Two workers sit side by side on a vegetable transplanter and need one shared rest for their boots, which also stops the boots from sliding forward into the machinery. It lies on, and is welded to, four level steel supports, each 30 mm wide, centred 150 and 450 mm to either side of the middle and reaching 252 mm forward from the face of a cross tube whose top is level with theirs; on the outer supports stand 30 mm square posts, from 222 to 252 mm forward, with 870 mm free between them. It must take 1,000 N from one boot anywhere, in mud and damp, and 12 are made a year.

One S235 sheet, 2 mm thick, is laser-cut and folded once. After welding it is painted with the frame, against the mud and damp. The flat part is 930 mm wide, so it covers the outer supports to their outer faces. Its rear edge laps 8 mm over the cross tube, which backs it there.

The front turns up into a toe board 120 mm high that leans forward by 12°. It stops the boots and also stiffens the free edge: as an upright strip, 2 x 120² / 6 = 4,800 mm³ carries 1,000 N over a 300 mm bay at about 16 MPa. That holds for the middle bay. In the outer bays its ends stop 2 mm short of the supports, and only the floor ties them there; even hanging free, 283 mm beyond the middle of an inner support, it would see no more than 1,000 x 283 / 4,800 = 59 MPa. The toe board is 866 mm wide, which leaves 2 mm to each post, and the wide part of the floor begins behind the posts.

The middle of a bay under a single heel is the weakest place and has to be load-tested. The cut edges are broken by 0.3 mm for hands and boots.

The part in CadQuery (millimetres):

```python
"""Footrest. x = 0 is the middle and z = 0 the supports' top; the cross tube's front face lies at y = 800, and forward is -y."""

import math
import cadquery as cq

CROSS_Y = (830, 1210)
SMALL = 30
FOOTREST_Y = 580
TOE_BOARD = 120
OUTRIGGER_X = (150, 450)
KNEE_HALF = OUTRIGGER_X[1] + SMALL / 2
EDGE_BREAK = 0.3

SHEET = 2
rear = CROSS_Y[0] - 22

# The toe board leans forward by this angle from the vertical
lean = math.atan2(25, TOE_BOARD)
inner_y = FOOTREST_Y + SHEET * math.tan((math.pi / 2 - lean) / 2)

# The bent sheet, rounded outside and inside the bend
part = (
    cq.Workplane("YZ")
    .polyline([
        (FOOTREST_Y - 25, TOE_BOARD),
        (FOOTREST_Y, 0),
        (rear, 0),
        (rear, SHEET),
        (inner_y, SHEET),
        (FOOTREST_Y - 25 + SHEET * math.cos(lean), TOE_BOARD + SHEET * math.sin(lean)),
    ])
    .close()
    .extrude(KNEE_HALF - SMALL - 2, both=True)
    .edges(cq.selectors.NearestToPointSelector((0, inner_y, SHEET)))
    .fillet(SHEET)
    .edges(cq.selectors.NearestToPointSelector((0, FOOTREST_Y, 0)))
    .fillet(2 * SHEET)
)

# The wider floor behind the bend
floor = (
    cq.Workplane("XY")
    .box(2 * KNEE_HALF, rear - FOOTREST_Y - 10, SHEET, centered=(True, False, False))
    .translate((0, FOOTREST_Y + 10, 0))
)
part = part.union(floor)

# Chamfers the outline of the sheet on both its sides, round the bend too
result = (
    part.faces("|X or |Y or >Z")
    .edges()
    .filter(lambda e: e.Length() > SHEET + 0.1)
    .chamfer(EDGE_BREAK)
)
```
